An oil cooler stands out from the side of a tank on a slewing machine, where passing hoses and debris could damage its fins; it needs a guard round its free end, four a year. The core is 159 wide, stands out 140 from the tank and is 316 high, and a fan blows air up through it, in at the bottom and out at the top. Its front side has two M5 threads, 40 in from the free end, 25 and 298 above the core's foot, and a 16 mm oil hose leaves that side 70 in from the free end, 23 above the foot; the guard must come off for cleaning with the hoses in place.

Air goes straight up, so the guard may close three sides and must leave top and bottom open. That is a U in plan: one 2 mm sheet of DC01, laser-cut and bent twice. The section is constant, so the press brake needs only two plain bends.

The two flanges are 80 long and lie on the core's sides, 159 apart inside. The web stands 8 mm clear of the free end, so a knock dents the sheet before it reaches the fins. At 393 mm high it stands 35 below the core and 42 above, and shields the edges without covering the openings. Two M5 screws through the front flange hold it; the rear flange only hugs the core. With the screws out it slides off sideways, away from the tank.

The front flange ends at the middle of the oil hose: with a plain edge it would overlap the hose by 8 mm, and the guard couldn't seat. So that flange's free edge has a round notch of 18 mm radius, open toward the tank and centred on the edge, 58 above the guard's foot. This clears the hose and its fitting, leaves 9 mm of sheet beside the lower screw's hole, and still lets the guard slide off with the hose in place.

The part in OpenSCAD (millimetres):

```openscad
// Cooler cover. Drawn in plan, up from its lower edge, which is 35 below the core's foot; the flanges lie on the cooler's sides.
// x and y count from the machine's slewing axis: the tank's side is at x = 250, the core's free end at x = 390 and its front side at y = -307.

$fn = 96;
eps = 0.01;

SHEET = 2;
SHEET_RADIUS = 2;
CLEAR_5 = 5.5;
WEIGHT_HALF = 400;
TANK_X = [-200, 250];
COOLER_Y = [-466, -307];
COOLER_Z = [1272, 1665];

COOLER_SCREWS = [[350, COOLER_Z[0] + 60], [350, COOLER_Z[1] - 60]];
COOLER_HOSE = [TANK_X[1] + 70, COOLER_Z[0] + 58];  // the oil hose leaves the core at the front flange's free edge
HOSE_NOTCH = 36;

x0 = TANK_X[1] + 70;
y0 = COOLER_Y[0] - SHEET;
y1 = COOLER_Y[1] + SHEET;

// A rectangle between two corners, with its two corners at high x rounded.
module round_ended(low, high, radius) {
    hull() {
        translate(low)
            square([high[0] - radius - low[0], high[1] - low[1]]);
        for (y = [low[1] + radius, high[1] - radius])
            translate([high[0] - radius, y])
                circle(r = radius);
    }
}

// The section of the bent sheet.
module folded() {
    difference() {
        round_ended([x0, y0], [WEIGHT_HALF, y1], SHEET_RADIUS + SHEET);
        round_ended([x0 - 1, y0 + SHEET], [WEIGHT_HALF - SHEET, y1 - SHEET], SHEET_RADIUS);
    }
}

// Holes through the front flange, at points (x, z).
module drill(points, d) {
    for (p = points)
        translate([p[0], y1 + eps, p[1] - COOLER_Z[0]])
            rotate([90, 0, 0])
                cylinder(d = d, h = SHEET + 2 * eps);
}

difference() {
    linear_extrude(height = COOLER_Z[1] - COOLER_Z[0])
        folded();
    drill(COOLER_SCREWS, CLEAR_5);
    drill([COOLER_HOSE], HOSE_NOTCH);  // open toward the tank, so that the cover slides off past the hose
}
```
